This fork carries a 110 g camera head in a drone's gimbal, between the roll motor and the tilt axis. Datum: where both axes cross; x aft along the roll axis, y along the tilt axis.

The roll motor's 19 mm rotor faces forward at x = 37.5, with M2 threads 6 mm above and below its hollow shaft. On the -y side the fork holds the tilt motor's stator, 19 mm in diameter, from y = -43 to -35.7. On the +y side it holds a bearing, 11 mm outside and 5 mm wide, from y = 36 to 41. The camera fills y = ±34.6 and swings up to 32.5 mm behind the tilt axis.

Two 1 mm cables run along each arm from the roll shaft. Thin 19.4 mm discs will close both ends. Behind the tilt axis, stay within 48 mm of the upright pan axis at x = 14. Hard landings: 10 g. Yearly need: 200.

The fork is sintered from PA12, because its cable grooves and stepped eyes would take several set-ups to mill. Only two surfaces need accuracy, the seats of stator and bearing. They are reamed to 19.1 and 11.1 mm, which leaves a film for glue, and masked when the part is painted.

The back is 4 mm thick, from x = 33.5 to 37.5, so the swinging camera passes with 1 mm to spare. The arms are 4 mm thick and 17 mm high. At 10 g each end takes 5.4 N; 34 mm from the back that is about 1 MPa, so stiffness and room set the section, not strength.

The eyes start at y = 35.2, just clear of the camera, and end at 44. Their rear halves stay within about 46 mm of the pan axis. Each has a 1 mm recess for its disc.

Grooves 2.2 mm high take each pair of cables. Two M2 screws hold the rotor, their heads sunk 2 mm so that the camera cannot touch them.

The part in CadQuery (millimetres):

```python
"""Roll yoke. Its origin is where the roll and tilt axes cross."""

import math
import cadquery as cq

SIDES = (-1, 1)
GIMBAL_SCREW_R = 6
YOKE_BACK, YOKE_EYE_Y, TILT_SEAT = (33.5, 37.5), (35.2, 44), 11.1
TILT_STATOR_SEAT = 19.1
GIMBAL_SCREWS = ((0, -GIMBAL_SCREW_R), (0, GIMBAL_SCREW_R))

(front, back), (inner, outer) = YOKE_BACK, YOKE_EYE_Y
thick = back - front


def bow(shoulder, corner, r):
    """A solid bow from x = 0, symmetric about y = 0, with its four bends rounded."""
    (x1, y1), (x2, y2) = shoulder, corner
    return (
        cq.Workplane("XY")
        .workplane(offset=-8.5)
        .polyline([(0, y1), (x1, y1), (x2, y2), (x2, -y2), (x1, -y1), (0, -y1)])
        .close()
        .extrude(17)
        .edges("|Z and (not <X)")
        .fillet(r)
    )


# bent strap
slope = math.atan2(outer - 5.5 - 24, 8)
inside = bow((front - 8, outer - 5.5), (front, 24), 7)
outside = bow(
    (front - 8 + thick * math.tan(slope / 2), outer - 5.5 + thick),
    (back, 24 + thick * math.tan((math.pi / 2 - slope) / 2)),
    7 + thick,
)
yoke = outside.cut(inside)
yoke = yoke.union(cq.Workplane("YZ").workplane(offset=front).circle(21 / 2).extrude(thick))

# eyes, each with a shallow recess in its outer face
eye = (
    cq.Workplane("XY")
    .moveTo(0, inner)
    .lineTo(12.8, inner)
    .lineTo(12.8, inner + 2.2)
    .lineTo(12, inner + 2.6)
    .lineTo(12, inner + 5)
    .lineTo(11.2, inner + 5.4)
    .lineTo(11.2, outer - 0.6)
    .tangentArcPoint((11.2 - 0.6, outer), relative=False)
    .lineTo(19.6 / 2, outer)
    .lineTo(19.6 / 2, outer - 1)
    .lineTo(0, outer - 1)
    .close()
    .revolve(360, (0, 0, 0), (0, 1, 0))
)
yoke = yoke.union(eye).union(eye.mirror("XZ"))

# takes the tilt motor
yoke = yoke.cut(
    cq.Workplane("XZ").workplane(offset=inner).circle(TILT_STATOR_SEAT / 2).extrude(outer - inner)
)
eye_face = cq.Workplane("XZ", origin=(0, outer, 0))
yoke = yoke.cut(eye_face.circle(TILT_SEAT / 2).extrude(outer - inner))
yoke = yoke.cut(eye_face.circle(8).extrude(outer - inner - 5.8))

for side in SIDES:  # cable grooves
    groove = [
        (x, side * y)
        for x, y in (
            (7, outer - 1.2),
            (12, outer - 2.6),
            (16, outer - 3.3),
            (front - 7, outer - 3.3),
            (front + 2.2, 24),
            (front + 2.2, 9),
            (front - 2, 9),
            (front - 2, 22),
            (14, inner),
            (7, outer - 4),
        )
    ]
    yoke = yoke.cut(
        cq.Workplane("XY").workplane(offset=-1.1).polyline(groove).close().extrude(2.2)
    )
yoke = yoke.cut(
    cq.Workplane("XY").box(3.2, 20, 2.2, centered=(False, True, True)).translate((front - 1, 0, 0))
)

gimbal_face = cq.Workplane("YZ", origin=(front, 0, 0))
yoke = yoke.cut(gimbal_face.circle(5 / 2).extrude(5))
yoke = yoke.cut(gimbal_face.pushPoints(GIMBAL_SCREWS).circle(2.2 / 2).extrude(5))
yoke = yoke.cut(gimbal_face.pushPoints(GIMBAL_SCREWS).circle(4.2 / 2).extrude(2))

result = yoke
```
